A floor scrubber's two brush gears run in grease in a case that is open below. This part closes the case and holds the lower bearing of each brush shaft.

Datum: the part's outer face is z = 0, with z up into the case, x across and y rearward, midway between the shafts.

- Shaft axes cross z = 0 at x ±114.6, y 0, and lean 1° inward going up.
- Each shaft has a 15 × 32 × 9 bearing from 9.5 to 18.5 mm along its axis, a 32 × 7 seal outside it, and between them a bore circlip with a wave washer on it, 1 mm high as fitted, that presses the bearing upward.
- The case face is at z 3.8, with a gasket squeezed to 0.8. It has M4 threads at (±45, −43), (±115, −43), (±158, 1.5), (±115, 46), (±45, 46), and 4 mm dowels at (±80, −43).
- The gears' undersides are at 19.5.
- A 4.2 mm water pipe runs along x 0 under the part, its centre at z −3.2, and turns up at (0, 58) in a bend of 8.5 mm radius. Its clip takes an M4 screw at (10, −28).
- A rating plate takes two 2.9 mm thread-forming screws at (±15.5, −70).
- The wall round the deck's rear recess comes down to z 1.5, within x ±25.4 and back from y 65.6.
- Cover the deck's underside too, within x ±235, y −99 to 105.
- Radial load is 250 N per bearing. Floors are wet.
- 12,000 a year.

The part is a wide cover with two accurate bores, so I die-cast it in A380 and machine only what must be true. The plate is 3 mm thick.

A tower round each shaft rises to 18.5 mm, 1 mm under the gear. One 32.02 mm bore, cut along the 1° axis, takes both seal and bearing, with a 33.7 mm circlip groove between them. Nearly 4 mm of metal stays behind the groove. A cast lead-in at the outer end helps the bearing and seal start.

Two ribs, 3.5 mm wide and 7 mm high, tie the towers together across the middle.

The right dowel has a round 4.02 mm hole. The left one has a slot 5 mm long, pointing at the first, so the lid is located without fighting the scatter in dowel spacing. Ten 4.5 mm holes clear the screws. The rear edge is notched round the wall of the deck's recess, and a 7 mm slot in the notch lets the water pipe through. The slot starts at y 52, where its lower edge clears the inside of the pipe's bend by 0.45 mm. A start 0.8 mm further back would leave only 0.04 mm, less than casting and bend will vary; from y 52, 0.1 mm stays clear even with the edge 0.3 mm too far back and the bend's radius 0.5 mm too large. Paint protects the outside, with the seats masked.

The model, in build123d:

```python
"""Gear lid. The origin lies on the floor, midway between the brushes: the brief's z = 0 is LID_Z here, 42.5 up."""

import math
from functools import cache
from build123d import *

DRAFT = 1.0
PITCH = {4: 0.7, 5: 0.8, 6: 1.0, 34: 3.0, 40: 3.0}
PILOT = {2.2: 1.7, 2.9: 2.3, 3.5: 2.8, 4.2: 3.4}  # for thread-forming screws
BRUSH_X = 115
BRUSH_TILT = 1  # the inner edges press harder and pull the deck forward
TILT_Z = 20
MOTOR_ANGLE = 30
GEAR_Z = 62
CIRCLIP_TOP = 51
SEAT_WAIST_Z = 44.5
LOWER_SEAT_D = 32.02
CIRCLIP_GROOVE_D = 33.7
CIRCLIP_GROOVE_W = 1.3
DECK_EDGE = [(0, -121, 900), (174, -103, 120), (257, 47, 7), (224, 50, 12), (166, 97, 40), (120, 108, 60)]
NOTCH_HALF, NOTCH_Y = 21, 70
CASE_Z = 46.3
LID_Z = 42.5
GASKET_GAP = 0.8
LID_SCREWS = [(45, -43), (115, -43), (158, 1.5), (115, 46), (45, 46)]
LID_DOWELS, DOWEL_D = [(80, -43)], 4  # keep the two bearings of each shaft in line
DOWEL_HOLE, DOWEL_SLOT = DOWEL_D + 0.02, 5  # the lid takes the right dowel in a hole, and the left in a slot that points at it
FEED_Y = 58
CLIP_AT = (10, -28)
RATING_Y = -70
RATING_SCREW_X = 15.5


def tan(angle):
    return math.tan(math.radians(angle))


def rect(x0, x1, y0, y1, r=0):
    return [(x0, y0, r), (x1, y0, r), (x1, y1, r), (x0, y1, r)]


def both(half):
    """Corners or places on the right, followed by their mirror images."""
    return [*half, *[(-p[0], *p[1:]) for p in reversed(half) if p[0]]]


def bar(a, b, width):
    """The outline of a rib from a to b."""
    side = (Vector(b) - Vector(a)).normalized().cross(Vector(0, 0, width / 2))
    return [(p.X, p.Y) for p in (Vector(a) + side, Vector(b) + side, Vector(b) - side, Vector(a) - side)]


def border(corners, inset=0.0):
    """The lines and arcs through corners (x, y) or (x, y, radius), moved inward by inset."""
    points = [Vector(c[0], c[1]) for c in corners]
    hand = math.copysign(1, sum(a.cross(b).Z for a, b in zip(points, points[1:] + points[:1])))
    runs = []
    for k, (corner, p) in enumerate(zip(corners, points)):
        before, after = (p - points[k - 1]).normalized(), (points[(k + 1) % len(points)] - p).normalized()
        inward = Vector(0, 0, hand).cross(before + after) / (1 + before.dot(after))
        p, turn = p + inward * inset, math.atan2(before.cross(after).Z, before.dot(after))
        if len(corner) < 3 or not corner[2]:
            runs.append([p])
            continue
        r = max(corner[2] - inset * math.copysign(1, turn * hand), 0.3)
        leg, rise = r * math.tan(abs(turn) / 2), r / math.cos(turn / 2) - r
        runs.append([p - before * leg, p + (after - before).normalized() * rise, p + after * leg])
    edges = []
    for run, following in zip(runs, runs[1:] + runs[:1]):
        if len(run) == 3:
            edges.append(Edge.make_three_point_arc(*run))
        if (following[0] - run[-1]).length > 1e-6:
            edges.append(Edge.make_line(run[-1], following[0]))
    return edges


def outline(corners, inset=0.0):
    return Wire(border(corners, inset))


def level(on, depth):
    """The sketch plane square to "x" (y, z), "y" (x, z) or "z" (x, y), at that depth."""
    return {"x": Plane.YZ.offset(depth), "y": Plane.XZ.offset(-depth), "z": Plane.XY.offset(depth)}[on].location


def tiers(corners, levels, on="z"):
    """An outline lofted through (depth, inset) levels."""
    rings = [[e.moved(level(on, depth)) for e in border(corners, inset)] for depth, inset in levels]
    faces = [Face(Wire(rings[0])), Face(Wire(rings[-1]))]
    for lower, upper in zip(rings, rings[1:]):
        for a, b in zip(lower, upper):
            faces += [Face(Wire.make_polygon([a @ 0, a @ 1, b @ 1, b @ 0]))] if a.geom_type == GeomType.LINE else Shell.make_loft([Wire([a]), Wire([b])], ruled=True).faces()
    return Solid(Shell(faces)).fix()


def prism(corners, start, end, on="z", draft=DRAFT, inset=0.0):
    """An extrusion that narrows by its draft from start to end."""
    if not draft:
        return Solid.extrude(Face(level(on, start) * outline(corners, inset)), Vector(**{on.upper(): end - start}))
    return tiers(corners, [(start, inset), (end, inset + abs(end - start) * tan(draft))], on)


def turned(profile, at=(0, 0), on="z", sweep=360):
    """A profile of (radius, depth) corners, revolved about the axis through at."""
    flip = -1 if on == "y" else 1
    section = Face(Plane.XZ.location * outline([(p[0], flip * p[1], *p[2:]) for p in profile]))
    return Solid.revolve(section, sweep, Axis.Z).moved(level(on, 0) * Pos(*at))


def cone(d, start, end, at=(0, 0), on="z", draft=DRAFT):
    """A boss or core pin, d across at start."""
    return turned([(0, start), (d / 2, start), (d / 2 - abs(end - start) * tan(draft), end), (0, end)], at, on)


def rod(d, start, end, at=(0, 0), on="z"):
    return cone(d, start, end, at, on, 0)


def pad(*solids):
    add(list(solids))


def cut(*solids):
    add(list(solids), mode=Mode.SUBTRACT)


def aimed(at, way):
    """A place whose z axis points along way."""
    return Plane(origin=at, z_dir=way).location


def hole(at, along, d, depth, **more):
    """A drilled hole; more: tap, tap_depth, ream, countersink."""
    return dict(at=list(at), along=list(along), d=d, depth=depth, **more)


def tapped(at, along, size, depth):
    return hole(at, along, round(size - PITCH[size], 1), depth + 3 * PITCH[size], tap=size, tap_depth=depth)


def drill(holes):
    """Cuts drilled, reamed, tapped and countersunk holes, with the drill's point."""
    tools = []
    for h in holes:
        r, wide = h["d"] / 2, h.get("tap", h.get("ream", h["d"])) / 2
        reach = h.get("tap_depth", h["depth"] - 0.5)
        mouth = [(h["countersink"] / 2, -1), (h["countersink"] / 2, 0), (wide, h["countersink"] / 2 - wide)] if "countersink" in h else [(wide, -1)]
        step = [(wide, reach), (r, reach)] if wide > r else []
        tools.append(aimed(h["at"], h["along"]) * turned([(0, -1), *mouth, *step, (r, h["depth"]), (0, h["depth"] + 0.6 * r)]))
    cut(*tools)


SIDES = (1, -1)
DRIVES = [Pos(s * BRUSH_X, 0, TILT_Z) * Rot(0, -s * BRUSH_TILT, 0) * Pos(0, 0, -TILT_Z) * Rot(0, 0, 90 + s * (90 - MOTOR_ANGLE)) for s in SIDES]
UP = (0, 0, 1)


@cache
def lid_casting():
    top = CASE_Z - GASKET_GAP
    with BuildPart() as lid:
        pad(prism(both(DECK_EDGE[:2] + [(241, 31, 30), (166, 97, 40), (120, 108, 60)]), LID_Z, top, draft=4, inset=18.5))
        cut(prism(rect(-NOTCH_HALF - 9, NOTCH_HALF + 9, NOTCH_Y - 8, 130, 14), top, LID_Z, draft=4), prism(rect(-3.5, 3.5, FEED_Y - 6, NOTCH_Y, 2), top, LID_Z, draft=4))  # the slot clears the inside of the water pipe's bend
        pad(*[at * cone(LOWER_SEAT_D + 10, top - 1, GEAR_Z - 1, draft=3) for at in DRIVES], cone(10, top - 1, top + 9, CLIP_AT, draft=3))
        pad(*[prism(bar((-96, y), (96, y), 3.5), top - 1, top + 7, draft=3) for y in (-7, 7)])
        r = LOWER_SEAT_D / 2
        cut(*[at * turned([(0, 41), (r + 2.4, 41), (r - 1.1, SEAT_WAIST_Z), (r - 0.4, GEAR_Z - 1.9), (r + 1.5, GEAR_Z), (0, GEAR_Z)]) for at in DRIVES])  # cast lead-ins at both ends
    return lid.part


def lid_screw_holes():
    return [hole((*at, LID_Z), UP, 4.5, 5) for at in both(LID_SCREWS)]


def lid_holes():
    right, left = both(LID_DOWELS)
    return [*lid_screw_holes(), hole((*right, LID_Z), UP, DOWEL_D - 0.2, 5, ream=DOWEL_HOLE), hole((*left, LID_Z), UP, DOWEL_D - 0.2, 5), tapped((*CLIP_AT, LID_Z), UP, 4, 7.5),
            *[hole((s * RATING_SCREW_X, RATING_Y, LID_Z), UP, PILOT[2.9], 4) for s in SIDES]]


@cache
def make_gear_lid():
    with BuildPart() as lid:
        add(lid_casting())
        cut(*[at * rod(LOWER_SEAT_D, 40, GEAR_Z + 1) for at in DRIVES])
        cut(*[at * rod(CIRCLIP_GROOVE_D, CIRCLIP_TOP - CIRCLIP_GROOVE_W, CIRCLIP_TOP) for at in DRIVES])
        drill(lid_holes())
        with BuildSketch(Pos(*both(LID_DOWELS)[1], LID_Z) * Rot(0, BRUSH_TILT, 0)):
            SlotOverall(DOWEL_SLOT, DOWEL_HOLE)
        extrude(amount=CASE_Z - LID_Z, both=True, mode=Mode.SUBTRACT)
    return lid.part


result = make_gear_lid()
```
